One finger of a robot's electric two-finger hand. The second is the same piece turned half round the hand's axis. Datum: hand axis; x along the travel, z outward from the top of the rack, in mm, hand open.

- Rack: M2.5 threads at x = 21.5 and 28.5, y = 12.
- A steel guide plate, 3 thick, lies on the rack. Its slot is 6.4 wide, centred on y = 12, and ends at x = 32, where it should stop the opening.
- The finger travels 17 inward. Its gripping face carries a 1 mm rubber pad, and the pads must meet on the hand's axis when closed.
- The pad's middle is 24 out from the rack, centred on y = 0.
- Grip 44 N, 87 N at the motor's peak.
- Hirers drive it into fixtures. 800 a year.

The rack pulls at y = 12 while the part is gripped at y = 0, so the finger is a cranked piece: a narrow tongue through the guide and a wide blade over the middle. It is milled from C45 flat bar, which stands knocks and rubs on the steel guide.

It is 14 mm wide along the travel. Open, it spans x = 18 to 32, so the tongue meets the slot's end, and 17 mm remain to the axis after the pad. The tongue is 6 mm thick, with 0.2 mm of play on each side.

The foot ends at z = 10, where two screws go down into the rack. The blade is cut back there and widens to its full 18 mm by z = 22, to leave room for the screw heads. The 4.5 mm heads reach in to y = 9.75, so the fillet at the foot of the cut is 2.5 mm, which ends it at y = 9.2. A fillet of 3.5 mm, like the one under the blade, would run out to y = 10.5, and the heads would sit on it, 0.08 mm high on one side. The blade ends at z = 37. At peak grip on the pad's middle the tongue bends with 87 × 24 / 172 mm³ = 12 MPa.

The part in build123d (millimetres):

```python
"""Jaw."""

from collections import namedtuple
from build123d import *

LEAD_IN = 0.5
PITCH = {2.5: 0.45, 3: 0.5, 4: 0.7, 5: 0.8, 6: 1, 8: 0.75}  # coarse, but for M8, which is fine
CLEAR = {2.5: 2.9, 3: 3.4, 4: 4.5, 5: 5.5, 6: 6.6, 8: 9}
HAND_Z = (8, 88)
FINGER_X, FINGER_W, FINGER_HALF, FINGER_END, TONGUE_Y, TONGUE_W, FINGER_FOOT, GUIDE_T = 25, 14, 9, 125, 12, 6, 10, 3.04
UP = (0, 0, 1)
DOWN = (0, 0, -1)
AHEAD = (1, 0, 0)
BACK = (-1, 0, 0)
FLIP, CENTRE = Rot(180, 0, 0), [(0, 0)]


def outline(points, radius=0):
    with BuildSketch() as shape:
        with BuildLine():
            Polyline(*points, close=True)
        make_face()
        if radius:
            fillet(shape.vertices(), radius)
    return shape.sketch


def panel(x0, x1, y0, y1, radius=0):
    return outline([(x0, y0), (x1, y0), (x1, y1), (x0, y1)], radius)


def disc(r, *centres):
    with BuildSketch() as shape:
        with Locations(*(centres or CENTRE)):
            Circle(r)
    return shape.sketch


def upward(sketch, z0, z1, taper=0, mode=Mode.ADD):
    """Extrudes a plan from z0 to z1."""
    return extrude(Plane.XY.offset(z0) * sketch, abs(z1 - z0), dir=UP if z1 > z0 else DOWN, taper=taper, mode=mode)


def forward(sketch, x0, x1, taper=0, mode=Mode.ADD):
    """Extrudes a front view (y, z) from x0 to x1."""
    return extrude(Plane.YZ.offset(x0) * sketch, abs(x1 - x0), dir=AHEAD if x1 > x0 else BACK, taper=taper, mode=mode)


def turned(profile, mode=Mode.ADD):
    """Revolves (diameter, z) points about Z."""
    revolve(Plane.XZ * outline([(d / 2, z) for d, z in profile]), Axis.Z, mode=mode)


Cut = namedtuple("Cut", "how at points size depth through", defaults=[False])


def drilled(at, points, d, depth, through=True):
    return Cut("drill", at, points, d, depth, through)


def machine(cuts):
    """Takes the machined features off the part that is being built."""
    tools = []
    for cut in cuts:
        d, depth = cut.size, cut.depth + 0.3 * cut.through
        with BuildPart(mode=Mode.PRIVATE) as tool:
            if isinstance(d, tuple):
                upward(panel(-d[0] / 2, d[0] / 2, -d[1] / 2, d[1] / 2, d[2]), -depth, 0)
            elif cut.how == "seat":
                turned([(0, 0), (d + 2 * LEAD_IN, 0), (d, -LEAD_IN), (d, -depth), (0, -depth)])
            elif cut.how == "tap" and not cut.through:
                core, end = d - PITCH[d], depth + 3 * PITCH[d]
                turned([(0, 0.3), (d, 0.3), (d, -depth), (core, -depth), (core, -end), (0, -end - 0.18 * core)])
            else:
                upward(disc(d / 2), -depth, 0 if cut.how == "pocket" else 0.3)
        placed = [cut.at * Pos(*p) * tool.part for p in cut.points]
        if isinstance(d, tuple):
            add(placed, mode=Mode.SUBTRACT)
        else:
            tools += placed
    add(tools, mode=Mode.SUBTRACT)


FINGER_SCREWS = [(FINGER_X + s * 3.5, TONGUE_Y) for s in (-1, 1)]
FINGER_CUTS = {"rack screws": drilled(Pos() * FLIP, [(x, -y) for x, y in FINGER_SCREWS], CLEAR[2.5], FINGER_FOOT)}


def finger_view():
    """A jaw seen along its travel, as (y, z) from the top of its rack: tongue, foot and blade."""
    y0, y1, sole, end = TONGUE_Y - TONGUE_W / 2, TONGUE_Y + TONGUE_W / 2, GUIDE_T + 3.6, FINGER_END - HAND_Z[1]
    with BuildSketch() as view:
        add(outline([(y0, 0), (y1, 0), (y1, FINGER_FOOT), (FINGER_HALF - 3, FINGER_FOOT), (FINGER_HALF, FINGER_FOOT + 12), (FINGER_HALF, end), (-FINGER_HALF, end), (-FINGER_HALF, sole), (y0, sole)]))
        for p, r in (((y0, sole), 3.5), ((FINGER_HALF - 3, FINGER_FOOT), 2.5)):  # the one at the foot ends short of the screw heads
            fillet(view.vertices().sort_by_distance((*p, 0))[0], r)
        fillet(view.vertices().group_by(Axis.Y)[-1], 1.5)
    return view.sketch


with BuildPart() as jaw:
    forward(finger_view(), FINGER_X - FINGER_W / 2, FINGER_X + FINGER_W / 2)
    machine(FINGER_CUTS.values())

result = jaw.part
```
